The power lead of a 400 V servo motor enters through the top of its frame. This part guides it in, and any pull on the lead must end here and not at the solder.

Origin: the lead's axis on the frame's top, x to the rear, z up. The frame has a port 5.2 x 15.4, corners R1.5, centred at x -2, and a 3 mm wall. Two 1.5 mm pins run through the wall along x, 11 apart, at z -1.7. From x 3 back lies the rear bracket, which must not be touched. Its round spigot, 74 across, starts at x -0.3 inside the wall. A connection board's edge lies at z -5.6.

The lead is 7 across; its four 1.5 mm cores go on in a row at x -1.7. A bought M12 x 1.5 cap nut, 6 of thread, closes a 10 mm seal on the lead. A foam gasket, 8.6 x 18.4 x 1.5, lies underneath. Resin later fills the motor. IP55, 100 °C, 20,000 a year.

An insulating piece with a foot, a window and a thread is a moulding: PA6-GF30 V0, with the thread chased afterwards.

The foot is 0.1 mm smaller than the port on each side. It reaches 5.2 mm down, 2.2 mm past the wall, so the resin grips it and 0.4 mm stays free to the board. Both pins pass through 1.55 mm holes in it and carry the pull into the frame. Its rear is hollowed to clear the bracket's spigot.

The base is 21 x 15.5 mm and 5 mm high. A recess 1 mm deep takes the gasket, and its rim lands on the frame in front and at the sides, which fixes the squeeze. Over the bracket the underside is lifted 0.2 mm.

The spigot's end at z 11 carries the seal. Its bore is 7.5 mm for the lead and leaves 1.3 mm under the thread's root. It stops at a floor with a 2.6 x 6.6 mm window, which passes the cores but not the sheath.

The part in FreeCAD (millimetres):

```python
"""Gland base."""

import math

import FreeCAD as App
import Part
from FreeCAD import Vector

SQUARE = 80
FLANGE_L = 12
FRAME_L = 52
BRACKET_AT = FLANGE_L + FRAME_L
MOULD_PLAY = 0.1  # a side, round a moulding in a machined hole
DRAFT = 1
STATOR_SEAT_D = 74
PORT_L, PORT_W, PORT_R = 5.2, 15.4, 1.5  # the frame's port, for the foot
PORT_AT = -2  # from the gland's axis
DOWEL_HOLE = 1.55
DOWEL_SPAN = 11
DOWEL_BELOW = 1.7
GLAND_AT = 61
BASE_W, BASE_H = 21, 5
BASE_FRONT, BASE_REAR, BASE_TOP_REAR = 7, 8.5, 6.2  # from the gland's axis
BASE_LIFT = 0.2  # over the rear bracket
GASKET_T = 1
GASKET_ROOM_L = 9.4
GASKET_ROOM_W = 19
GLAND_THREAD = 12
GLAND_THREAD_L = 6
GLAND_NECK_D, GLAND_NECK_L = 10, 1.5  # thread relief
LEAD_BORE, LEAD_FLOOR = 7.5, 3
WINDOW_W, WINDOW_L, WINDOW_AT = 6.6, 2.6, -1.7
FOOT_H, FOOT_REAR = 5.2, -0.7  # the foot reaches into the resin, ahead of the bracket's spigot


def lean(length, degrees):
    return length * math.tan(math.radians(degrees))


def rounded_rectangle(x, z, length, width, radius, grow=0):
    """A closed wire at height z, centred on (x, 0); grow offsets it outwards."""
    a, b = length / 2 - radius, width / 2 - radius
    r = radius + grow
    edges = []
    last = None
    first = None
    for cx, cy, start in ((a, b, 0), (-a, b, 90), (-a, -b, 180), (a, -b, 270)):
        p, q, s = [
            Vector(x + cx + r * math.cos(math.radians(t)), cy + r * math.sin(math.radians(t)), z)
            for t in (start, start + 45, start + 90)
        ]
        if last is None:
            first = p
        else:
            edges.append(Part.LineSegment(last, p).toShape())
        edges.append(Part.Arc(p, q, s).toShape())
        last = s
    edges.append(Part.LineSegment(last, first).toShape())
    return Part.Wire(edges)


def gland_moulding():
    """z is the gland's axis, from the frame's top; x runs to the motor's rear."""
    top = BASE_H + GLAND_THREAD_L
    middle, length = (BASE_REAR - BASE_FRONT) / 2, BASE_REAR + BASE_FRONT
    base = Part.makeLoft([
        rounded_rectangle(middle, 0, length, BASE_W, 0.6),
        rounded_rectangle(middle, BASE_H, length, BASE_W, 0.6, -lean(BASE_H, DRAFT)),
    ], True, True)
    # The slope is cut from a little above the base's top
    slope = Part.makePolygon([
        Vector(BASE_TOP_REAR, -BASE_W, BASE_H),
        Vector(BASE_REAR + 0.1, -BASE_W, 1.4),
        Vector(BASE_REAR + 0.1, -BASE_W, BASE_H),
        Vector(BASE_TOP_REAR, -BASE_W, BASE_H),
    ])
    base = base.cut(Part.Face(slope).extrude(Vector(0, 2 * BASE_W, 0)))
    thread = Part.makeCylinder(GLAND_THREAD / 2, GLAND_THREAD_L - 0.6, Vector(0, 0, BASE_H))
    thread_end = Part.makeCone(GLAND_THREAD / 2, GLAND_THREAD / 2 - 0.6, 0.6, Vector(0, 0, top - 0.6))
    base = base.multiFuse([thread, thread_end]).removeSplitter()
    # The rim lands on the frame and so fixes the gasket's squeeze
    base = base.cut(Part.makeBox(BASE_W, 2 * BASE_W, BASE_LIFT, Vector(BRACKET_AT - GLAND_AT, -BASE_W, 0)))
    gasket_room = rounded_rectangle(WINDOW_AT + 0.2, 0, GASKET_ROOM_L, GASKET_ROOM_W, 0.5)
    base = base.cut(Part.Face(gasket_room).extrude(Vector(0, 0, GASKET_T)))
    # Foot, with the holes of its pins; its rear end clears the bracket's spigot
    foot = rounded_rectangle(PORT_AT, GASKET_T, PORT_L - 2 * MOULD_PLAY, PORT_W - 2 * MOULD_PLAY, PORT_R)
    base = base.fuse(Part.Face(foot).extrude(Vector(0, 0, -GASKET_T - FOOT_H))).removeSplitter()
    base = base.cut(Part.makeCylinder(
        STATOR_SEAT_D / 2 + 2 * MOULD_PLAY, PORT_L, Vector(FOOT_REAR, 0, -SQUARE / 2), Vector(1, 0, 0)))
    for y in (-DOWEL_SPAN / 2, DOWEL_SPAN / 2):
        base = base.cut(Part.makeCylinder(
            DOWEL_HOLE / 2, PORT_L, Vector(PORT_AT - PORT_L / 2, y, -DOWEL_BELOW), Vector(1, 0, 0)))
    # Bore for the lead and window for its cores
    base = base.cut(Part.makeCone(
        LEAD_BORE / 2 - lean(top - LEAD_FLOOR, DRAFT), LEAD_BORE / 2, top - LEAD_FLOOR, Vector(0, 0, LEAD_FLOOR)))
    window = Part.makeLoft([
        rounded_rectangle(WINDOW_AT, -FOOT_H, WINDOW_L, WINDOW_W, 0.5, lean(LEAD_FLOOR + FOOT_H, DRAFT / 2)),
        rounded_rectangle(WINDOW_AT, LEAD_FLOOR, WINDOW_L, WINDOW_W, 0.5),
    ], True, True)
    return base.cut(window)


# Thread relief
relief = Part.makeCylinder(GLAND_THREAD, GLAND_NECK_L, Vector(0, 0, BASE_H)).cut(
    Part.makeCylinder(GLAND_NECK_D / 2, GLAND_NECK_L, Vector(0, 0, BASE_H)))

result = gland_moulding().cut(relief).removeSplitter()
Part.show(result)
```
